Please design the upper side wall of a robot's base. It hangs under the deck, a plate 410 × 540 mm with R95 corners. Datum: the deck's centre, at its underside.

Brackets under the deck offer M4 nuts 20 down, in pairs 22 apart: one pair at the rear middle, and two on each long side, 110 before and behind the centre. Their faces lie 203.5 out at the sides and 268.5 at the rear. At the front there is only a 3 mm aluminium stay plate, 216 wide, at 268.5, with 28 mm holes round the front sensors; no screws may show there.

Four 22 mm sensors, whose collars grip 1.5 mm sheet, look out 38 down and 78 to each side, front and rear. A 22 mm air probe sits at the rear, 44 to one side at the same height. A laser scanner's top is 78 down and must see out below you. Indoor use, 50 a year.

The wall follows the deck's outline, so it is one strip of 5052 aluminium, about 1.7 m long, laser cut flat and rolled at four corners to R95 outside. The sensors' collars settle the thickness at 1.5 mm.

It is 72 mm high. It starts 1 mm under the deck, so that the two painted edges don't rub, and ends 73 mm down, 5 mm above the scanner's top.

The strip's ends meet at the rear in an open 1 mm seam. The rear bracket's two screws sit 11 mm to each side of it and hold both ends. Eight more 4.5 mm holes serve the side brackets. The front has no screw holes, because the stay is welded behind it before powder coating. The remaining holes are four of 22 mm for the sensors and one of 22.3 mm for the probe.

The part in OpenSCAD (millimetres):

```openscad
// Band. Z = 0 is the floor, and the deck's underside lies at Z = 348; +Y is the rear.

$fn = 96;

CLEAR_4 = 4.5;
SKIN = 1.5;
BODY_W = 410;
BODY_L = 540;
BODY_R = 95;
WALL_X = BODY_W / 2;
WALL_Y = BODY_L / 2;
BAND_Z = 275;
DECK_Z = 354;
DECK_T = 6;
SEAM = 1;
BAND_BRACKET_Y = 110;
BRACKET_PITCH = 22;
ANGLE_HOLE_Z = 20;
PORT_X = 78;
PORT_Z = 310;
PORT_D = 22;
AIR_X = 44;
AIR_D = 22;

SIDES = [1, -1];
EPS = 0.1;

// The body's outline, moved inwards by inset.
module outline(inset = 0) {
    offset(r = BODY_R - inset, $fn = 360)
        square([BODY_W - 2 * BODY_R, BODY_L - 2 * BODY_R], center = true);
}

// A hole through the skin whose outer face looks along +Y and lies at y = wall.
module drill(x, wall, z, d) {
    translate([x, wall + EPS, z])
        rotate([90, 0, 0])
            cylinder(d = d, h = SKIN + 2 * EPS);
}

// The two screw holes of a bracket that hangs from the deck, centred on x.
module bracket_holes(x, wall) {
    for (s = SIDES)
        drill(x + s * BRACKET_PITCH / 2, wall, DECK_Z - DECK_T - ANGLE_HOLE_Z, CLEAR_4);
}

difference() {
    translate([0, 0, BAND_Z])
        linear_extrude(DECK_Z - DECK_T - SEAM - BAND_Z)
            difference() {
                outline();
                outline(SKIN);
                // seam at the middle of the rear
                translate([-SEAM / 2, WALL_Y - SKIN - EPS])
                    square([SEAM, SKIN + 2 * EPS]);
            }

    // ports, front and rear
    for (turn = [0, 180], s = SIDES)
        rotate([0, 0, turn])
            drill(s * PORT_X, WALL_Y, PORT_Z, PORT_D);

    // brackets, one at the rear and two on each side
    bracket_holes(0, WALL_Y);
    for (turn = [-90, 90], s = SIDES)
        rotate([0, 0, turn])
            bracket_holes(s * BAND_BRACKET_Y, WALL_X);

    // air probe
    drill(AIR_X, WALL_Y, PORT_Z, AIR_D + 0.3);
}
```
